Owners of a small robot set its light sensitivity with their fingers. The trimmer they turn has only a socket in its rotor, so it needs something to hold.

- Datum: the rotor's front face, on its axis.
- The socket is a hexagon, 2.0 mm across flats and 3.2 mm deep, in a nylon hub of 4 mm diameter flush with the datum.
- Riveted tags stand 0.7 mm proud of the trimmer's face, from 3.3 mm off the axis outward.
- The next trimmer's axis is 14.8 mm away, and the board lies 7.7 mm below.
- It may reach 14 mm forward, where the robot's feelers end.
- Fingers apply up to 50 N mm against the trimmer's end stop.
- It goes in by hand, without glue, and must not fall out or turn in the socket.
- Indoor use; 40,000 a year.

The hexagon is the weak section, and the socket fixes its size. At 1.96 mm across flats, 50 N mm gives 50/(π × 1.96³/16) = 34 MPa in shear. ABS, which yields in shear at about 25 MPa, would give way; PA6 with 30% glass has margin. With 40,000 a year, a key and flutes on one small piece suit injection moulding.

The key is 3 mm long, so the shoulder seats on the rotor before the key reaches the bottom. A small rib on each flat bites 0.1 mm into the socket. That 0.2 mm across the pair is twice the mould's tolerance, so every piece holds. The tip is chamfered to find the socket.

The shoulder is about 2.8 mm across, wider than the socket's 2.3 mm corners and clear of the tags. The shank stands out 10.2 mm, and its outer 5 mm has 14 flutes on 3.1 mm for grip. The mould parts at the foot of the flutes, and the shank tapers 0.75° both ways from there.

The part in FreeCAD (millimetres):

```python
"""Spindle. Plug-in spindle: the shoulder at z = 0 stops on the rotor, and the ribbed hexagon below it is pressed in."""

from math import cos, radians, sin, tan
import FreeCAD as App
import Part
from FreeCAD import Vector

SPINDLE_D, SPINDLE_L, GRIP_D, GRIP_L, FLUTES, FLUTE_DEPTH = 2.9, 10.2, 3.1, 5, 14, 0.15
KEY_AF, KEY_L, KEY_PLAY = 2, 3, 0.04  # the trimmer's hexagon socket
KEY_RIB_R, KEY_PRESS = 0.3, 0.2  # ribs that bite into its flats, by twice the mould's tolerance
DRAFT = 0.75


def lean(height):
    return height * tan(radians(DRAFT))


def polar(radius, angle, z):
    return Vector(radius * cos(radians(angle)), radius * sin(radians(angle)), z)


def chamfer_bottom(shape, size):
    bottom = shape.BoundBox.ZMin
    return shape.makeChamfer(size, [e for e in shape.Edges if e.CenterOfMass.z < bottom + 0.01])


neck = SPINDLE_L - GRIP_L
spindle = Part.makeCone(SPINDLE_D / 2 - lean(neck), SPINDLE_D / 2, neck)

sections = []
for z in (neck, SPINDLE_L):
    points = [polar(GRIP_D / 2 - lean(z - neck) - FLUTE_DEPTH * (k % 2), 180 * k / FLUTES, z) for k in range(2 * FLUTES)]
    sections.append(Part.makePolygon(points + points[:1]))
grip = Part.makeLoft(sections, True, True)

corners = [polar((KEY_AF - KEY_PLAY) / 2 / cos(radians(30)), 60 * k, -KEY_L) for k in range(6)]
key = Part.Face(Part.makePolygon(corners + corners[:1])).extrude(Vector(0, 0, KEY_L))
key = chamfer_bottom(key, 0.3)

ribs = []
for k in range(6):
    foot = polar((KEY_AF + KEY_PRESS) / 2 - KEY_RIB_R, 30 + 60 * k, KEY_RIB_R - KEY_L)
    rib = Part.makeCylinder(KEY_RIB_R, KEY_L - KEY_RIB_R, foot)
    ribs.append(chamfer_bottom(rib, 0.2))

result = spindle.multiFuse([grip, key] + ribs).removeSplitter()
Part.show(result)
```
